- Sets a camera at the right height inside its tubular housing.
- Datum: the tube's flat inner floor, midway along the tube.
- The camera is a 50 mm square-section body, 25 mm from its underside to its optical axis. That axis must lie 34 mm above the floor.
- Two M3 × 20 screws, 22 mm ahead of and behind the datum, come up through the 4 mm tube wall into threads 8 mm deep in the camera.
- End plates close the tube and reach in to 49 mm from the datum.
- Load: a 0.29 kg camera in a 3 g shock, about 9 N. The camera gives off up to 5 W, and the tube is its main way out.
- Dry.
- 240 a year, two per robot.

The height follows from the optics: 34 − 25 = 9 mm. A solid bar of that thickness does the rest. 6061 flat bar is commonly stocked 8 and 10 mm thick, not 9 mm, so the piece is sawn from 20 × 10 mm bar, milled on one broad face to 9 mm and drilled.

Aluminium also takes the heat down to the tube. Over a face of 70 × 20 mm, 5 W across 9 mm costs 5 × 0.009 / (167 × 0.0014) = 0.2 K, so the bar itself is no barrier.

At 70 mm it runs well past both screws, which steadies the camera, and stays 14 mm short of the end plates. The two holes are 3.4 mm clearance holes, because the threads are in the camera: each screw passes 4 mm of tube and 9 mm of bar, and 7 mm of it grips. One pair of screws thus clamps camera, bar and tube together.

CAD program (CadQuery, mm):

```python
"""Camera rail."""

import cadquery as cq

CLEAR = {3: 3.4, 4: 4.5, 5: 5.5, 6: 6.6, 8: 9}  # ISO 273 clearance holes
TUBE_H = 92
TUBE_WALL = 4
OPTIC_Z = -8
MODULE_W = 50
CAMERA_RAIL_W = 20
CAMERA_RAIL_L = 70
CAMERA_RAIL_HOLE = 22
CAMERA_RAIL_H = TUBE_H / 2 - TUBE_WALL + OPTIC_Z - MODULE_W / 2

rail = (
    cq.Workplane("XY")
    .box(CAMERA_RAIL_L, CAMERA_RAIL_W, CAMERA_RAIL_H, centered=(True, True, False))
    .faces(">Z")
    .workplane()
    .pushPoints([(-CAMERA_RAIL_HOLE, 0), (CAMERA_RAIL_HOLE, 0)])
    .hole(CLEAR[3])
)

result = rail
```
